Two small ball bearings carry a belt pulley on a fixed axle. When the end screw is tightened, the inner rings must be clamped as one stack without squeezing the balls. This part goes between them.

From the lower bearing's upper face:
- Axle: 10.005 mm in diameter.
- Inner rings: 12.9 mm outside; outer rings: 13.4 mm inside, turning.
- The pulley has a land 10.9 mm long between the outer rings, with a 17 mm bore. It should keep about 0.1 mm of end play.
- Load: the clamping force of one M5 screw; the part stands still.
- Greased bearings, dry room.
- 300 are needed a year.

Length is what matters here. The land between the outer rings is 10.9 mm, so I make the spacer 11 mm. The screw then clamps the inner rings against it, and the pulley keeps 0.1 mm of end play instead of loading the balls sideways. Both ends are faced square, since a tilted face would tilt a ring.

The outside is 12.5 mm. That bears on most of the 12.9 mm inner ring and stays clear of the turning outer ring at 13.4 mm. The bore is 10.2 mm, so it slides over the journal and leaves the locating to the bearings. The edges are broken by 0.2 mm so that no burr gets between the faces.

It is turned and bored from 303 stainless bar, which machines freely and needs no plating. A coating would only add to the length.

The model, in build123d:

```python
"""Bearing spacer."""

from build123d import *

UNDER = (Align.CENTER, Align.CENTER, Align.MAX)
PITCH = {3: 0.5, 4: 0.7, 5: 0.8, 6: 1, 8: 1, 12: 1, 20: 1.5}


def section(*steps):
    """Half section of a round piece as (radius, z), from corners (diameter, z) or (diameter, z, chamfer)."""
    plain, points = [Vector(s[0] / 2, s[1]) for s in steps], []
    for k, (step, here) in enumerate(zip(steps, plain)):
        beside = (plain[k - 1], plain[(k + 1) % len(plain)])
        points += [here + (other - here).normalized() * step[2] for other in beside] if len(step) > 2 else [here]
    return [(round(p.X, 4), round(p.Y, 4)) for p in points]


def tube(bore, outside, z0, z1, edge=0):
    return section(*[(d, z, edge) if edge and d else (d, z) for d, z in ((bore, z0), (outside, z0), (outside, z1), (bore, z1))])


def tap_drill_depth(holes):
    return holes.depth + 2 * PITCH[holes.d]


BEARING_BORE = 10
BEARING_W = 5
BEARING_SPAN = 21
BEARING_SHOULDER = 12.5
BEARING_SPACER = tube(BEARING_BORE + 0.2, BEARING_SHOULDER, 0, BEARING_SPAN - 2 * BEARING_W, 0.2)


def outline(points, plane=Plane.XZ):
    with BuildSketch(plane) as sketch:
        with BuildLine():
            Polyline(*points, close=True)
        make_face()
    return sketch.sketch


def facing(z, way, x=0, y=0):
    return Plane((x, y, z), x_dir=(1, 0, 0), z_dir=(0, 0, way))


def drill(*sets):
    """Cuts sets of holes into the part that is being built."""
    for h in sets:
        with Locations(*[facing(h.z, h.way, x, y) for x, y in h.points]):
            if h.kind == "sink":
                Cone(h.d / 2 - h.depth, h.d / 2, h.depth, align=UNDER, mode=Mode.SUBTRACT)
            else:
                Cylinder(h.d / 2, h.depth, align=UNDER, mode=Mode.SUBTRACT)
            if h.kind == "tap" and h.blind:
                Cylinder((h.d - PITCH[h.d]) / 2, tap_drill_depth(h), align=UNDER, mode=Mode.SUBTRACT)


def turned(points, *holes):
    with BuildPart() as part:
        revolve(outline(points), Axis.Z)
        drill(*holes)
    return part.part


result = turned(BEARING_SPACER)
```
